Six springs in a motor's holding brake push a disc with 720 N against a fixed plate. That plate is your part, 4,000 a year.

Put z = 0 at the rubbing face. The disc touches it between 58 and 80 mm diameter. Three posts, 7 mm across, meet the same face on an 89 mm circle, at 0, 120 and 240°. An M4 countersunk screw, head 9 mm, runs through the plate into each post. The shaft's hub, 45 mm over its corners, turns inside. A sleeve with the motor's leads passes outside, at 52 mm radius and beyond. Behind the plate there are 10 mm from the rubbing face to a circuit board, whose wires rise up to 5 mm above it, and nothing may touch them.

The plate takes half the brake's torque, up to 9 N m. The rubbing face must be flat, since it sets the air gap. Dry, up to 120 °C.

A flat ring with three holes is quickest cut from sheet. I use S235 plate, 4 mm thick, laser-cut, then ground on the rubbing face to 3.8 mm; the grinding gives the flatness that the air gap needs.

The ring is 102 mm across, which leaves 1 mm to the lead sleeve. Its 52 mm bore clears the hub by 3.5 mm all round and stays inside the disc's rubbing track.

The holes are 4.5 mm, countersunk to 9 mm from the back. The sink is 2.25 mm deep, so 1.55 mm of straight hole remains and the heads lie flush, clear of the wires.

Between two screws the ring spans 77 mm and carries about 240 N. Taken as a straight beam 25 mm wide, it sees 240 × 77 / 8 / 60 = 38 MPa, which is low for mild steel.

The part in build123d (millimetres):

```python
"""Brake end plate. The friction face is at z = 0, and the screw heads are sunk in the other."""

from math import cos, radians, sin
from build123d import *

BRAKE_D = 102
BRAKE_PCD = 89
PLATE_T, PLATE_BORE = 3.8, 52
GUIDE_ANGLES = (0, 120, 240)
GUIDE_HOLE_D = 4.5
GUIDE_SINK_D = 9


def polar(r, angle):
    return (r * cos(radians(angle)), r * sin(radians(angle)))


GUIDES = [polar(BRAKE_PCD / 2, a) for a in GUIDE_ANGLES]

with BuildPart() as plate:
    with BuildSketch():
        Circle(BRAKE_D / 2)
        Circle(PLATE_BORE / 2, mode=Mode.SUBTRACT)
    extrude(amount=PLATE_T)
    with Locations(*[(*at, PLATE_T) for at in GUIDES]):
        CounterSinkHole(GUIDE_HOLE_D / 2, GUIDE_SINK_D / 2, counter_sink_angle=90)

result = plate.part
```
